Each rotor pod of a small drone needs a cover over its gears that lets propeller wash down to the motor. Take the rotor's axis and the pod's rim as z = 0.

The rim is a 25 mm circle joined by a lobe of radius 5.5, centred 11 mm inboard. The gear room's floor is at z = -4.2. It has holes for 1.4 mm tapping screws from below, on radius 10, 60° to either side of the outboard direction. Four 2.8 mm ports in this floor lead to the motor. The room is 22.8 mm across at the floor, and at each screw hole a round recess, 3 mm across, cuts into its wall to take a boss. Room and recesses widen upward by 1° a side.

The gear is 16 mm across and turns between z = -2.95 and -0.95. Its hub, 3.7 mm across, runs up the axis to the propeller's hub, whose lower face is at z = 3.6. The motor's shaft, 9.45 mm inboard, ends at z = -0.7.

Expect fingers, grass and hard landings. We need 800,000 a year.

Air has to come in while fingers stay out, so the cap is a shallow ABS shell with a slotted top. It follows the rim's outline, rises 2 mm and has a wall of about 1.1 mm.

Three curved slots, 2.3 mm wide on radius 7.6, open about 60 mm² in all. The ports below have 25 mm², so the cap doesn't choke the flow. The slots are centred at 0, 120 and 240°, which leaves solid top over the screws at ±60°. There is also a 2.4 mm hole on the inboard side.

Two bosses, 2.9 mm across, reach down to the gear room's floor and take the screws from below, so no heads show. They pass the gear's teeth with about 0.5 mm to spare.

A collar round the axis has a 4.4 mm bore, 0.35 mm clear of the gear's hub all round. It ends 0.4 mm under the propeller's hub, which leaves little room for grass. The mould parts at the rim, and the core forms hollow, bosses and pilots.

The part in CadQuery (millimetres):

```python
"""Pod cap. The rotor's axis is z, x points outboard, and the pod's rim, the brief's z = 0, is at z = 35 here."""

from math import cos, radians, sin, tan
import cadquery as cq

THIN = 1.1
DRAFT = 1
SMALL, LARGE = 1.4, 1.7  # tapping screws
PILOT = {SMALL: 1.05, LARGE: 1.3}
SEAM_Z = 24.5
BEAM_TOP = 30.8
POD_R, POD_TOP, CAP_TOP, CAP_EDGE, LOBE_X, LOBE_R = 12.7, 35, 37, 1.1, -11, 5.5
CAP_SLOT_R, CAP_SLOT, CAP_SLOT_ARC, CAP_HOLE_X, CAP_HOLE, COLLAR_D, COLLAR_TOP = 7.6, 2.3, 52, -8.6, 2.4, 6.6, 38.2
CAP_SCREW_R, CAP_SCREW_AT, CAP_BOSS = 10, 60, 2.9


def lean(height, angle=DRAFT):
    return abs(height) * tan(radians(angle))


def turned(profile):
    """A revolve of (radius, z) points about z."""
    return cq.Workplane("XZ").polyline(profile).close().revolve(360, (0, 0, 0), (0, 1, 0))


def polar(radius, angle):
    return radius * cos(radians(angle)), radius * sin(radians(angle))


CAP_SCREWS = [polar(CAP_SCREW_R, side * CAP_SCREW_AT) for side in (1, -1)]


def arc_slot(radius, middle, arc, width, depth):
    inner, outer = radius - width / 2, radius + width / 2
    start, end = middle - arc / 2, middle + arc / 2
    return (
        cq.Workplane("XY", origin=(0, 0, POD_TOP))
        .moveTo(*polar(inner, start))
        .threePointArc(polar(inner, middle), polar(inner, end))
        .tangentArcPoint(polar(outer, end), relative=False)
        .threePointArc(polar(outer, middle), polar(outer, start))
        .tangentArcPoint(polar(inner, start), relative=False)
        .close()
        .extrude(depth)
    )


def cap_body(wall=0):
    top_r, band = POD_R - lean(POD_TOP - SEAM_Z), POD_TOP + 0.5
    body = cq.Workplane("XY")
    for r, x in ((top_r, 0), (LOBE_R, LOBE_X)):
        if wall:
            edge = [(r - wall * 1.1, POD_TOP), (r - wall * 1.1 - CAP_EDGE * 0.6, CAP_TOP - wall)]
        else:
            edge = [(r, POD_TOP), (r - 0.03, band), (r - CAP_EDGE, CAP_TOP)]
        disc = turned([(0, POD_TOP), *edge, (0, CAP_TOP - wall)]).translate((x, 0, 0))
        body = body.union(disc) if body.solids().size() else disc
    return body


collar = turned([
    (0, CAP_TOP),
    (COLLAR_D / 2 + 0.3, CAP_TOP),
    (COLLAR_D / 2, CAP_TOP + 0.3),
    (COLLAR_D / 2 - 0.05, COLLAR_TOP),
    (0, COLLAR_TOP),
])

boss_root = CAP_TOP - THIN / 2
boss = turned([
    (0, BEAM_TOP),
    (CAP_BOSS / 2, BEAM_TOP),
    (CAP_BOSS / 2 + lean(boss_root - BEAM_TOP), boss_root),
    (0, boss_root),
])

pilots = cq.Workplane("XY", origin=(0, 0, BEAM_TOP)).pushPoints(CAP_SCREWS).circle(PILOT[SMALL] / 2).extrude(4)
bore = cq.Workplane("XY", origin=(0, 0, POD_TOP)).circle(COLLAR_D / 2 - THIN).extrude(COLLAR_TOP - POD_TOP)
cap_hole = cq.Workplane("XY", origin=(0, 0, POD_TOP)).center(CAP_HOLE_X, 0).circle(CAP_HOLE / 2).extrude(5)

part = cap_body().union(collar).cut(cap_body(THIN))
for x, y in CAP_SCREWS:
    part = part.union(boss.translate((x, y, 0)))
part = part.cut(pilots).cut(bore)
for angle in (0, 120, 240):
    part = part.cut(arc_slot(CAP_SLOT_R, angle, CAP_SLOT_ARC, CAP_SLOT, 5))

result = part.cut(cap_hole)
```
